The floor closes the base of a benchtop machine and carries its electrics. x runs from the machine's middle, y rearward from the deck's front edge; heights are above the floor's underside.

- Two 15 mm side plates stand on it at x ±320.5, with M5 threads at y 120, 270, 420 and 570. M8 studs of the feet pass up into them at y 60 and 620; the feet are 40 mm across and bear on the floor's underside.
- Side skins with inner faces at x ±355.5 are held by M4 screws at y −30, 80, 340 and 610, height 15. Column covers start at height 24.3.
- Room from y −89 to 658.5.
- Six M4 posts at x −288, 40 and 288, y 72 and 522, carry 10 kg.
- M4 earth points on bare metal: (250, 630), (115, 600), (295, −20), (80, 620), (±340, 270).
- A mains lead along x 306 needs tying down at three places.
- A rear fan with 3,600 mm² of free area draws air in at the front.
- 300 a year.

The machine's weight goes from the side plates straight into the feet, so the floor only has to carry 10 kg of electrics and hold the skins. A folded sheet does that: 2 mm DC01, laser cut, brushed, bent and powder coated.

Both long edges turn up 24 mm. These rims stiffen the sheet, stop 0.3 mm short of the column covers, and give the side skins something to screw to. A 2 mm sheet is too thin for M4 threads, so the rims and the six earth points have 5.4 mm holes for pressed nuts. The earth points are masked from the paint.

Air enters through 25 slots of 60 × 5 mm at the front. Together they open about 7,400 mm², twice the fan's free area, so they hardly throttle it. Three pairs of small eyes, either side of x 306 at y 100, 290 and 520, take ties for the mains lead without any extra clips. The front pair can't sit further forward at y 60: there it would lie wholly over a foot, and no tie could pass under the sheet. At y 100 it clears both the foot and the M5 screw at y 120.

The model, in CadQuery:

```python
"""Floor."""

import cadquery as cq


def both(*sizes, about=0):
    return [about + side * size for size in sizes for side in (-1, 1)]


def grid(firsts, seconds):
    return [(a, b) for a in firsts for b in seconds]


CLEARANCE = {3: 3.4, 4: 4.5, 5: 5.5, 6: 6.6, 8: 9}
CLINCH_NUT = {3: (4.2, 6.3, 1.5), 4: (5.4, 7.9, 2)}  # hole, body, height
BASE_HALF = 357
DECK_REAR = 660
SKIN = 1.5
SEAM = 0.3
PORT_Y = -80
FOOT_H, FLOOR_T, FLOOR_RIM = 20, 2, 24
FRAME_X = 320.5
FEET = grid(both(FRAME_X), (60, 620))
FLOOR_SCREWS = grid(both(FRAME_X), (120, 270, 420, 570))
SKIRT_SCREWS, CHEEK_SCREW = grid((80, 340, 610), [35]), [(-30, 35)]
FLOOR_EARTHS = [(250, 630), (115, 600), (295, -20), (80, 620), *grid(both(340), [270])]
MAINS_X, MAINS_TIES, FLOOR_TIE = 306, (100, 290, 520), (8.4, 6)  # the mains lead is tied down to the floor, clear of the feet
TRAY_POSTS = grid((*both(288), 40), (72, 522))


def trough(width, bottom, radius):
    """A block as long as the floor, up to the top of its rim, with its two lower long edges rounded."""
    return (
        cq.Workplane("XY", origin=(0, PORT_Y, bottom))
        .box(width, DECK_REAR - SKIN - SEAM - PORT_Y, FLOOR_RIM - bottom, centered=(True, False, False))
        .edges("|Y and <Z")
        .fillet(radius)
    )


half = BASE_HALF - SKIN
# a bent sheet: each bend's inside radius is its thickness
floor = trough(2 * half, 0, 2 * FLOOR_T).cut(trough(2 * (half - FLOOR_T), FLOOR_T, FLOOR_T))

for pattern, d in ((FEET, CLEARANCE[8]), (FLOOR_SCREWS, CLEARANCE[5]), (TRAY_POSTS, CLEARANCE[4]), (FLOOR_EARTHS, CLINCH_NUT[4][0])):
    floor = floor.cut(cq.Workplane("XY").pushPoints(pattern).circle(d / 2).extrude(FLOOR_T))

floor = floor.cut(
    cq.Workplane("YZ", origin=(-half, 0, -FOOT_H))
    .pushPoints(SKIRT_SCREWS + CHEEK_SCREW)
    .circle(CLINCH_NUT[4][0] / 2)
    .extrude(2 * half)
)

# cooling air comes in under the console
floor = floor.cut(cq.Workplane("XY").rarray(12, 1, 25, 1).slot2D(60, 5, 90).extrude(FLOOR_T))

# eyes for the ties
floor = floor.cut(
    cq.Workplane("XY")
    .pushPoints(grid(both(FLOOR_TIE[1] / 2, about=MAINS_X), MAINS_TIES))
    .rect(3, 5)
    .extrude(FLOOR_T)
)

result = floor
```
